- Task: catch the ions that form beside an ion source's electron beam, as a measure of total pressure.
- Datum: upper face of the anode plate, and the source's axis. The beam leaves along 90°.
- Anode cage: 12 mm across. The beam comes through slits between 4.9 and 10.1 mm height, centred on 7.5 mm.
- Beam stop: a curved wall of 14.3 mm inner radius, from 30 to 150°, 12 mm high.
- Support and connection: one stiff lead, 1.6 mm thick, at 11.5 mm radius and 120°, ending at 5.0 mm height.
- A screw head lies below, at 10 mm radius and 90°, its top at 3.1 mm.
- Keep 1 mm from all of these except the lead.
- High vacuum near a hot filament; bakes at 200 °C. 1,000 a year.

The ions appear along the beam between cage and stop, so the collector should lie close under the beam but not in it. A flat strip does this. It is laser cut from 0.8 mm 304L sheet and lies from 4.2 to 5.0 mm height, level with the lead's end and with the lowest slit's edge to 0.1 mm. The middle of the beam passes 2.5 mm above it.

The strip is 14.9 mm long and 3.4 mm wide, with round ends. It lies square across the beam, with equal lengths on both sides, although its lead stands to one side.

The gaps are 2.3 mm to the cage, 14.3 − 13.2 = 1.1 mm to the stop at the round ends, and 1.1 mm to the screw head.

A 1.7 mm hole slips over the lead, and a laser spot holds it. The web beside the hole is 0.85 mm, just over the sheet's thickness.

The model, in CadQuery:

```python
"""Collector. z = 0 is its lower face, 4.2 mm above the anode plate's upper face; x = y = 0 is the source's axis."""

from math import cos, radians, sin
import cadquery as cq

PIN_R = 11.5
PIN_HOLE = 1.7
PINS = {"RFA": 30, "RFB": 60, "TP": 120, "FOCUS": 150, "HV": 210, "FIL-": 240, "FIL+": 300, "ANODE": 330}
ELECTRODE_T = 0.8
COLLECTOR_W = 3.4


def polar(r, angle):
    return r * cos(radians(angle)), r * sin(radians(angle))


def pins(*nets):
    return [polar(PIN_R, PINS[net]) for net in nets or PINS]


x, y = pins("TP")[0]
collector = (
    cq.Workplane("XY")
    .pushPoints([(0, y)])
    .slot2D(2 * abs(x) + COLLECTOR_W, COLLECTOR_W)
    .extrude(ELECTRODE_T)
    .faces(">Z")
    .workplane(origin=(x, y, ELECTRODE_T))
    .hole(PIN_HOLE)
)

result = collector
```
